A caliper's head needs a cover that holds its electronics and takes a 5 N thumb push. From the closed jaw faces, the beam's middle and its front, it sits on a slider 26.4 mm wide, from 1 to 60.5 mm, with 0.8 mm lips, and takes 1.7 mm screws from behind at 2.9 and 58 mm, 11.3 mm either side; the board's top is at 0.95 mm, a 41.4 × 17.9 mm display is centred at 25 mm, keys of 5.5 × 2.8 mm stand at (31, 11.5), (16.8, −11.5) and (31.4, −11.5). Four 1.4 mm screws hold the board to the cover at (13, 11.2), (41, 11.2), (8.7, −11.2) and (41, −11.2). At (58, −11.3) the cover stands on a roller support, whose top is at −0.3 mm, and not on the slider. A 3 mm lock screw at 31 mm and M2 gib screws at 8.5 and 53.5 mm enter the slider's upper side, 2 mm behind the beam's front. A wiper is pegged into each end of the cover, and at full opening the cover's tail overlaps the beam's stop plate, 14 mm wide and 1 mm high, by 0.5 mm along the beam. A 16 × 3.2 mm cell lies at 52 mm, 2.3 mm up, pushed by a contact toward tail and upper side with 1.8 N, under an 18 mm door sliding in from the tail; a data plug enters the upper side. It may rise to 9.7 mm, among oil and swarf; 100,000 are needed yearly.

So many seats in one piece, at 100,000 a year, point to injection moulding. ABS is tough and moulds accurately. The top is 1.8 mm thick and the side walls mostly about 1.35 mm, with 0.6 degrees of draft on most deep faces.

The rim stands at 0.9 mm, 0.1 mm off the slider's lips, so the screws clamp the board and the roller support, and not the rim. Skirts reach down beside the slider.

Two lugs, 2 mm high and 11 mm apart, hold the cell against the contact's push, which then does not load the door. One slide in the mould draws the door's T-slot and the middle of the cell's bay; another draws the data port.

The thumb rest bulges from the lower side with nine ribs at 1.6 mm pitch. A blind pocket cores it from behind, and the side wall runs on past the pocket, so swarf cannot reach the electronics that way.

The model, in CadQuery:

```python
"""Housing."""

import math
import cadquery as cq

DRAFT, RIB_DRAFT = 1, 0.6
STROKE = 153
EDGE, BEAM_T = 8, 3.5
STOP_X = 215.7
STOP_W = 4.4
STOP_L = 14
STOP_T = 1
LIP_TOP = 0.8
BOARD_Z = 0.15
SLIDER_END = STOP_X - STOP_W / 2 - STROKE
UPPER_SEAT = (5.5, 56)
SCREW_XS = (2.9, 58)
SCREW_Y = 11.3
SCREW_Z = -2
HOUSING_SCREWS = [(x, y) for x in SCREW_XS for y in (SCREW_Y, -SCREW_Y)]
BOARD_SCREW_Y = 11.2
BOARD_SCREWS = [(x, side * BOARD_SCREW_Y) for x, side in ((13, 1), (41, 1), (8.7, -1), (41, -1))]
LOCK_X = 31
GIB_SPAN = 45
GIB_SCREW_XS = (LOCK_X - GIB_SPAN / 2, LOCK_X + GIB_SPAN / 2)
SUPPORT_T = 2.9
SUPPORT_Z = -(BEAM_T + SUPPORT_T) / 2
HOUSING_L, HALF_W, PAD_Y = 61, 14.7, 15.4
SKIRT_Z, SHOULDER_Z, TOP_Z = -3, 7.3, 9
CORNER_RADII = (3, 2, 3, 5)
FACE_X, FACE_Y = (2.6, 59.7), 13.3
WAIST_X, UPPER_SKIRT_X, JAW_NOTCH_X = (22, 58.4), (4.4, 58.4), 16.3
ROOM_Y, END_WALL, CEILING_Z, BOSS_R = 13.35, 1.3, 7.2, 2.3
NIP = 0.1  # the housing stands off the slider, so that its screws clamp the board's ground lands and the roller support
RIM_Z = LIP_TOP + NIP
THUMB_OUTLINE, THUMB_R, THUMB_TOP = [(40, -13.7), (47.3, -20), (60.8, -14.7), (60.8, -13.4)], 7, 5.8
THUMB_CORE = [(44.7, -HALF_W), (44.7, -15.7), (47.5, -17.9), (51, -17.2), (54.7, -15.7), (54.7, -HALF_W)]  # a blind pocket: the side wall runs on past it and keeps swarf from the board
RIB_PITCH, RIB_W, RIB_H, RIB_CHAMFER, FIRST_RIB_X = 1.6, 1.15, 0.6, 0.9, 44.5
THUMB_TIPS = (-18.3, -19.4, -19.8, -19.9, -19.6, -19.2, -18.7, -18, -17.3)
WINDOW_X, WINDOW_L, WINDOW_W, WINDOW_T, WINDOW_R = 25, 42, 18.6, 0.8, 1
VIEW_L, VIEW_W = 40.2, 15
LCD_L = 41.4
LCD_YS = (-8.4, 7.5, 9.5)
ZEBRA_Y = sum(LCD_YS[1:]) / 2
BOARD_T = 0.8
BOARD_TOP = BOARD_Z + BOARD_T
KEY_Y = 11.5
KEY_L = 5.5
KEY_W = 2.8
KEY_R = 0.9
KEYS = {"Unit": (LOCK_X, KEY_Y), "Power": (16.8, -KEY_Y), "Zero": (31.4, -KEY_Y)}
KEY_FOOT_X = 4.7
KEY_FOOT_T = 0.9
CELL_X, CELL_D, CELL_H, CELL_Z = 52, 16, 3.2, 2.3  # IEC 60086 CR1632
BAY_W, BAY_WALL, BAY_FLOOR, BAY_MOUTH = CELL_D + 0.4, 1.2, CELL_Z - 0.1, 13.4
LUG_X, LUG_H, LUG_GAP = 55.5, 2, 11  # the plus contact seats the cell on two lugs, so that it cannot push the door open
WELL_W = BAY_W + 0.2
NOSE_BEVEL = 0.3
CONTACT_W, LEAF_T, CLIP_T, SOLDER_T = 3, 0.15, 0.1, 0.1
CLIP_TURN = 50  # the plus contact lies on the side away from the data port
LEAF_PATH = [(-7.6, 0), (-5, 0), (1, 1.3), (3.2, 0.2)]
CLIP_PATH = [(-12.4, 0), (-10.2, 0), (-8.7, 0.2), (-7.9, 3.3), (-8.9, 4.2)]
CLIP_FOOT_R = (CLIP_PATH[0][0] + CLIP_PATH[1][0]) / 2
CLIP_FOOT = cq.Vector(
    CELL_X + CLIP_FOOT_R * math.cos(math.radians(CLIP_TURN)),
    CLIP_FOOT_R * math.sin(math.radians(CLIP_TURN)),
    0,
)
DOOR_X = 47.2
DOOR_Y = 9
DOOR_Z, DECK_X, DECK_Z = 6.8, 45.8, CELL_Z + CELL_H
FLAP_X, GATE_ROOM = CELL_X + CELL_D / 2 + 0.2, 0.5  # the door's flap shuts the bay, clear of the cell
RAIL_Y = 12.3
RAIL_T = 1
FIT = 0.1
BARB, BARB_XS = 0.65, (1.4, 1.5, 1.8)  # catch faces of 65 degrees, which a firm push cams out
COVER_Z = 1.5
PORT_X, PORT_Y = (47, 55.2), 9.8
LEG_T = 1.15
LEG_BARB = 0.45
WIPER_X = 2.2
PEG_HOLE = 1.4
PEG_Y = 5.5
PEG_H = 1.2
WIPER_XS = (WIPER_X, SLIDER_END - WIPER_X)


def spread(height):
    """How far a wall with the ribs' draft leans over a height."""
    return height * math.tan(math.radians(RIB_DRAFT))


def slab(xs, ys, zs, taper=0):
    """A block between two limits on each axis; a taper narrows it from the first z to the second."""
    block = (
        cq.Workplane("XY")
        .rect(abs(xs[1] - xs[0]), abs(ys[1] - ys[0]))
        .extrude(abs(zs[1] - zs[0]), taper=taper)
    )
    if zs[1] < zs[0]:
        block = block.rotate((0, 0, 0), (1, 0, 0), 180)
    return block.translate((sum(xs) / 2, sum(ys) / 2, zs[0]))


def rounded_outline(points, radii, z=0):
    corners = [cq.Vector(x, y, z) for x, y in points]
    plan = cq.Face.makeFromWires(cq.Wire.makePolygon(corners, close=True))
    for corner, radius in zip(corners, radii):
        if radius:
            vertex = min(plan.Vertices(), key=lambda v: (v.Center() - corner).Length)
            plan = plan.fillet2D(radius, [vertex])
    return plan


def housing_body():
    """The head's outside: drafted sides, a bevelled top, a waist beside the lock screw and the ribbed thumb rest."""
    foot = rounded_outline([(0, -HALF_W), (HOUSING_L, -HALF_W), (HOUSING_L, PAD_Y), (0, PAD_Y)], CORNER_RADII, SKIRT_Z)
    body = cq.Workplane(obj=foot).extrude(SHOULDER_Z - SKIRT_Z, taper=RIB_DRAFT)
    face = rounded_outline([(FACE_X[0], -FACE_Y), (FACE_X[1], -FACE_Y), (FACE_X[1], FACE_Y), (FACE_X[0], FACE_Y)], [1] * 4, TOP_Z)
    shoulder = body.faces(">Z").val().outerWire()
    body = body.union(cq.Workplane(obj=cq.Solid.makeLoft([shoulder, face.outerWire()], True)))

    waist = rounded_outline([(WAIST_X[0], HALF_W), (WAIST_X[1], HALF_W), (WAIST_X[1], HALF_W + 2), (WAIST_X[0] - 2, HALF_W + 2)], [], SKIRT_Z).outerWire()
    waist_top = waist.offset2D(spread(TOP_Z - SKIRT_Z), "intersection")[0].moved(cq.Location((0, 0, TOP_Z - SKIRT_Z)))
    body = body.cut(cq.Workplane(obj=cq.Solid.makeLoft([waist, waist_top])))

    thumb = rounded_outline(THUMB_OUTLINE, (0, THUMB_R, 1), SKIRT_Z)
    body = body.union(cq.Workplane(obj=thumb).extrude(THUMB_TOP - SKIRT_Z, taper=RIB_DRAFT))
    rib_top = THUMB_TOP + RIB_H
    for i, tip in enumerate(THUMB_TIPS):
        x = FIRST_RIB_X + i * RIB_PITCH
        plan = rounded_outline([(x - RIB_W / 2, tip), (x + RIB_W / 2, tip), (x + RIB_W / 2, -ROOM_Y), (x - RIB_W / 2, -ROOM_Y)], (0.5, 0.5), SKIRT_Z)
        chamfer = (
            cq.Workplane("YZ", origin=(x - RIB_W, 0, 0))
            .polyline([(tip - 1, rib_top - RIB_CHAMFER - 1), (tip + RIB_CHAMFER + 1, rib_top + 1), (tip - 1, rib_top + 1)])
            .close()
            .extrude(2 * RIB_W)
        )
        body = body.union(cq.Workplane(obj=plan).extrude(rib_top - SKIRT_Z, taper=RIB_DRAFT).cut(chamfer))
    return body


def bay_outline(width, end, z, grow=0):
    """The plan of the cell's bay: round at its inner end, which stops short of the glass, and straight from there to the tail."""
    r, nose, end = width / 2 + grow, DECK_X - grow, end + grow
    turn = math.acos((nose - CELL_X) / r)
    nose_y = r * math.sin(turn)
    middle = (turn + math.pi / 2) / 2
    mid_x, mid_y = CELL_X + r * math.cos(middle), r * math.sin(middle)
    return (
        cq.Workplane("XY", origin=(0, 0, z))
        .moveTo(end, -r)
        .lineTo(end, r)
        .lineTo(CELL_X, r)
        .threePointArc((mid_x, mid_y), (nose, nose_y))
        .lineTo(nose, -nose_y)
        .threePointArc((mid_x, -mid_y), (CELL_X, -r))
        .close()
        .val()
    )


def door_slot(end=HOUSING_L + 1):
    """The T-slot that the battery door slides in, and under it the bay that the cell lies in."""
    slot = slab((DOOR_X, end), (-DOOR_Y - FIT, DOOR_Y + FIT), (DOOR_Z, TOP_Z + 1))
    for side in (-1, 1):
        slot = slot.union(slab((DOOR_X - FIT, end), (side * DOOR_Y, side * (RAIL_Y + FIT)), (DOOR_Z, DOOR_Z + RAIL_T + 2 * FIT)))
    bay = cq.Solid.makeLoft([
        bay_outline(BAY_W, end, BAY_FLOOR),
        bay_outline(BAY_W, end, DECK_Z, spread(DECK_Z - BAY_FLOOR)),
    ])
    bevel = (  # lets the cell tilt
        cq.Workplane("XZ")
        .polyline([(DOOR_X, DECK_Z), (DOOR_X, DECK_Z + NOSE_BEVEL), (DECK_X, DECK_Z)])
        .close()
        .extrude(BAY_MOUTH / 2, both=True)
    )
    return (
        slot.union(cq.Workplane(obj=bay))
        .union(slab((DECK_X, CELL_X), (-BAY_MOUTH / 2, BAY_MOUTH / 2), (BAY_FLOOR, DECK_Z)))  # the cell's nose passes on under the glass
        .union(slab((FLAP_X - FIT, end), (-DOOR_Y - FIT, DOOR_Y + FIT), (BAY_FLOOR, DOOR_Z)))
        .union(slab((DOOR_X, end), (-WELL_W / 2, WELL_W / 2), (DECK_Z, DOOR_Z)))
        .union(slab((DOOR_X - GATE_ROOM, end), (-LUG_GAP / 2, LUG_GAP / 2), (DECK_Z, DOOR_Z + RAIL_T)))  # clears the scar of the door's gate
        .union(bevel)
    )


def port_opening(end=PAD_Y):
    """The data port's mouth; it begins outside the notch for the door's barb."""
    return slab(PORT_X, (RAIL_Y + BARB + 2 * FIT, end), (COVER_Z - FIT, DECK_Z))


def front_openings():
    """The window's rebate and opening, and the keys' holes."""
    rebate = (
        cq.Workplane("XY", origin=(WINDOW_X, 0, TOP_Z))
        .rect(WINDOW_L + 2 * FIT, WINDOW_W + 2 * FIT)
        .extrude(-WINDOW_T)
        .edges("|Z")
        .fillet(WINDOW_R + FIT)
    )
    view = cq.Workplane("XY", origin=(WINDOW_X, 0, TOP_Z)).rect(VIEW_L, VIEW_W).extrude(CEILING_Z - TOP_Z)
    keys = (
        cq.Workplane("XY", origin=(0, 0, TOP_Z))
        .pushPoints(list(KEYS.values()))
        .rect(KEY_L + 3 * FIT, KEY_W + 3 * FIT)
        .extrude(CEILING_Z - TOP_Z)
        .edges("|Z")
        .fillet(KEY_R + FIT)
    )
    return rebate.union(view).union(keys)


def rib(xs, ys, foot):
    return slab(xs, ys, (CEILING_Z, foot), RIB_DRAFT)


def bore(x, y, d, zs):
    return cq.Workplane("XY", origin=(x, y, zs[0])).circle(d / 2).extrude(zs[1] - zs[0], taper=RIB_DRAFT)


housing = housing_body()
# the room inside, with a screw boss in each corner, and the skirts that straddle the slider
housing = (
    housing.cut(slab((END_WALL, HOUSING_L - END_WALL), (BOSS_R - SCREW_Y, SCREW_Y - BOSS_R), (RIM_Z, CEILING_Z), RIB_DRAFT))
    .cut(slab((SCREW_XS[0] + BOSS_R, SCREW_XS[1] - BOSS_R), (-ROOM_Y, ROOM_Y), (RIM_Z, CEILING_Z), RIB_DRAFT))
    .cut(slab((-1, HOUSING_L + 1), (-ROOM_Y - 0.04, ROOM_Y + 0.04), (SKIRT_Z, RIM_Z), RIB_DRAFT))
)
for xs, side in (((-1, JAW_NOTCH_X), -1), ((-1, UPPER_SKIRT_X[0]), 1), ((UPPER_SKIRT_X[1] + 0.3, HOUSING_L + 1), 1), ((LOCK_X - 2, LOCK_X + 2), 1)):
    housing = housing.cut(slab(xs, (side * EDGE, side * (PAD_Y + 1)), (SKIRT_Z, RIM_Z), DRAFT))
for x in GIB_SCREW_XS:  # a key reaches the gib screws
    housing = housing.cut(slab((x - 1.2, x + 1.2), (EDGE, PAD_Y + 1), (SKIRT_Z, SCREW_Z + 1.2), DRAFT))
thumb_core = cq.Workplane(obj=rounded_outline(THUMB_CORE, [], SKIRT_Z)).extrude(THUMB_TOP - 1.5 - SKIRT_Z, taper=RIB_DRAFT)
housing = housing.cut(thumb_core)

# deck under the door, cell bay (its wall stops the data plug), wiper blocks, port tunnel, and ribs that hold keys and glass
inside, slot_wall, slot_end = ROOM_Y + 0.3, LCD_YS[2] + FIT, WINDOW_X - LCD_L / 2 - FIT
bay_foot = BOARD_TOP + LEAF_T + SOLDER_T
bay_wall = cq.Solid.makeLoft([
    bay_outline(BAY_W + 2 * BAY_WALL, HOUSING_L - 0.5, bay_foot, -spread(DECK_Z - bay_foot)),
    bay_outline(BAY_W + 2 * BAY_WALL, HOUSING_L - 0.5, DECK_Z),
])
housing = (
    housing.union(slab((DECK_X, HOUSING_L - 1), (-ROOM_Y, ROOM_Y), (DECK_Z, CEILING_Z)))
    .union(cq.Workplane(obj=bay_wall))
    .union(rib((0.5, slot_end), (-7.3, 7.3), RIM_Z))
    .union(rib((UPPER_SEAT[1], HOUSING_L - 0.5), (-SCREW_Y, SCREW_Y), RIM_Z))
    .union(rib((DECK_X, PORT_X[0]), (PORT_Y, inside), BOARD_TOP))
    .union(rib((PORT_X[1], SCREW_XS[1]), (PORT_Y, inside), BOARD_TOP))
)
for x, y in KEYS.values():
    ys = (slot_wall, inside) if y > 0 else (LCD_YS[0] - FIT, -inside)
    for foot in (x - KEY_FOOT_X, x + KEY_FOOT_X):
        housing = housing.union(rib((foot - 0.55, foot + 0.55), ys, BOARD_TOP + KEY_FOOT_T - FIT))

# the display connector's slot: the rear glass, a wall between two screw bosses that opens for the unit key, and at its ends this rib and the deck
housing = housing.union(rib((slot_end - END_WALL, slot_end), (7, SCREW_Y), RIM_Z))
for xs in ((BOARD_SCREWS[0][0], LOCK_X - KEY_FOOT_X), (LOCK_X + KEY_FOOT_X, BOARD_SCREWS[1][0])):
    housing = housing.union(rib(xs, (slot_wall, slot_wall + END_WALL), BOARD_TOP))
housing = housing.cut(slab((LOCK_X - KEY_FOOT_X - 0.9, LOCK_X + KEY_FOOT_X + 0.9), (ZEBRA_Y, KEY_Y), (BOARD_TOP, BOARD_TOP + KEY_FOOT_T - FIT)))  # it bridges that key's feet

# screw bosses
for x, y in BOARD_SCREWS:
    housing = housing.union(rib((x - 1.6, x + 1.6), (math.copysign(slot_wall, y), math.copysign(inside, y)), BOARD_TOP))
    housing = housing.cut(bore(x, y, 1.1, (BOARD_TOP, BOARD_TOP + 4)))
housing = housing.union(  # this one reaches down to the roller support
    cq.Workplane("XY", origin=(*HOUSING_SCREWS[3], SUPPORT_Z + SUPPORT_T))
    .circle(BOSS_R - FIT)
    .extrude(RIM_Z - SUPPORT_Z - SUPPORT_T)
)
for x, y in HOUSING_SCREWS:
    housing = housing.cut(bore(x, y, 1.37, (SUPPORT_Z, DECK_Z - FIT)))
lean = spread(CEILING_Z - RIM_Z)
housing = housing.cut(slab((slot_end - lean, BOARD_SCREWS[0][0] - 2 + lean), (-lean, slot_wall + lean), (RIM_Z, CEILING_Z), RIB_DRAFT))  # clears the glass's corner

# room in the bay's floor and wall for both contacts and the port cover's legs, and a post over the plus contact's soldered foot
housing = housing.cut(slab((CELL_X + LEAF_PATH[1][0], UPPER_SEAT[1]), (-CONTACT_W / 2 - 0.5, CONTACT_W / 2 + 0.5), (RIM_Z, BAY_FLOOR)))
housing = housing.cut(
    slab((-BAY_W / 2 - 1.5, -BAY_W / 2 + 1.5), (-(CONTACT_W + 1) / 2, (CONTACT_W + 1) / 2), (RIM_Z, DECK_Z), RIB_DRAFT)
    .rotate((0, 0, 0), (0, 0, 1), CLIP_TURN)
    .translate((CELL_X, 0, 0))
)
for wall, s in zip(PORT_X, (1, -1)):
    housing = housing.cut(slab((wall - s * (LEG_BARB + FIT), wall + s * (LEG_T + LEG_BARB + 2 * FIT)), (BAY_W / 2 - FIT, PORT_Y), (RIM_Z, DECK_Z), RIB_DRAFT))
housing = housing.union(rib((CLIP_FOOT.x - 0.6, DECK_X + 0.2), (CLIP_FOOT.y - 1.2, CLIP_FOOT.y), BOARD_TOP + CLIP_T + SOLDER_T))
for x in WIPER_XS:
    for y in (-PEG_Y, PEG_Y):
        housing = housing.cut(slab((x - PEG_HOLE / 2, x + PEG_HOLE / 2), (y - PEG_HOLE / 2, y + PEG_HOLE / 2), (RIM_Z, RIM_Z + PEG_H + 1)))
housing = housing.cut(slab((END_WALL, END_WALL + 1.7), (-3.8, 3.8), (RIM_Z, CEILING_Z), RIB_DRAFT))
for side in (-1, 1):  # notches for the door's barbs
    housing = housing.cut(slab((DOOR_X - FIT, DOOR_X + BARB_XS[2] + FIT), (side * (RAIL_Y - 1), side * (RAIL_Y + BARB + 2 * FIT)), (DECK_Z, DOOR_Z + RAIL_T + 2 * FIT)))
housing = housing.cut(slab((SLIDER_END - 0.4, HOUSING_L + 1), (-STOP_L / 2 - 0.3, STOP_L / 2 + 0.3), (RIM_Z, STOP_T + 0.3)))  # clears the front stop plate
housing = housing.cut(door_slot()).cut(port_opening()).cut(front_openings())

# the cell's lugs, with room for a nail between them, and an opening through which the core forms the roof over the cell's nose
lugs = (
    slab((LUG_X, FLAP_X - FIT), (-WELL_W / 2, WELL_W / 2), (BAY_FLOOR, BAY_FLOOR + LUG_H))
    .cut(cq.Workplane("XY", origin=(CELL_X, 0, BAY_FLOOR - 1)).circle(CELL_D / 2).extrude(LUG_H + 2))
    .cut(slab((CELL_X - CELL_D, CELL_X + CELL_D), (-LUG_GAP / 2, LUG_GAP / 2), (BAY_FLOOR - 1, BAY_FLOOR + LUG_H + 1)))
)
housing = housing.union(lugs)
housing = housing.cut(slab((DECK_X - FIT, DOOR_X + FIT), (LUG_GAP / 2 - FIT, WELL_W / 2), (RIM_Z, DECK_Z), RIB_DRAFT))

result = housing
```
